A small motor turns a robot's lidar head through a round rubber belt. Design the pulley on the motor's shaft; 500,000 a year.

Heights are from the belt's middle plane.

1. Belt: 2 mm round cord, 220 mm long unstretched. On the head it lies on a seat of 30 mm radius. The shafts are 52 mm apart.
2. The head must turn at 300 rpm and may take 2 mN m.
3. The motor gives 0.4 mN m and 2,200 rpm at 5 V; its speed can be turned down, not up.
4. The shaft is 2 mm thick, knurled at its end, and stops at +2 mm.
5. Free room: 12 mm round the shaft's axis, up to +3.3 mm and down to -9 mm.
6. The belt must not climb off, and the pulley must not slip on the shaft. It runs dry, beside optics, for thousands of hours.

The ratio comes first. Torque asks for at least 2 / 0.4 = 5:1, and speed allows at most 2,200 / 300 = 7.3:1. A groove floor of 4.2 mm radius puts the cord's middle at 5.2 mm against 31 mm on the head, which is 6:1. The motor then runs at about 1,790 rpm and has some of both in hand. The belt's path is 231 mm, so the cord is stretched by 5 percent.

I mould the pulley in acetal, which is tough enough for a press fit and sheds little dust. The 1.94 mm bore grips the knurled 2 mm shaft over the full 4 mm length, and the pulley's top is flush with the shaft's end.

The groove is 2.1 mm wide at its floor and opens slightly outward. Flanges of 12 mm diameter stand 1.8 mm above the floor, nearly the whole cord, so the belt stays in. The mould parts across the groove, since the flanges would lock the pulley in a mould that opened along the shaft.

The part in FreeCAD (millimetres):

```python
"""Lidar pulley."""

import FreeCAD as App
import Part
from FreeCAD import Vector

FINE_PRESS = 0.06
MOTOR_SHAFT_D = 2
BELT_D = 2
PULLEY_R = 4.2


def section(*corners):
    """An outline of (r, z) corners, to revolve about Z."""
    points = [Vector(r, 0, z) for r, z in corners]
    return Part.Face(Part.makePolygon(points + points[:1]))


half = BELT_D / 2 + 0.05
profile = section(
    (MOTOR_SHAFT_D / 2 - FINE_PRESS / 2, -2),
    (PULLEY_R + 1.8, -2),
    (PULLEY_R + 1.8, -half - 0.1),
    (PULLEY_R, -half),
    (PULLEY_R, half),
    (PULLEY_R + 1.8, half + 0.1),
    (PULLEY_R + 1.8, 2),
    (MOTOR_SHAFT_D / 2 - FINE_PRESS / 2, 2),
)

result = profile.revolve(Vector(0, 0, 0), Vector(0, 0, 1), 360)
Part.show(result)
```
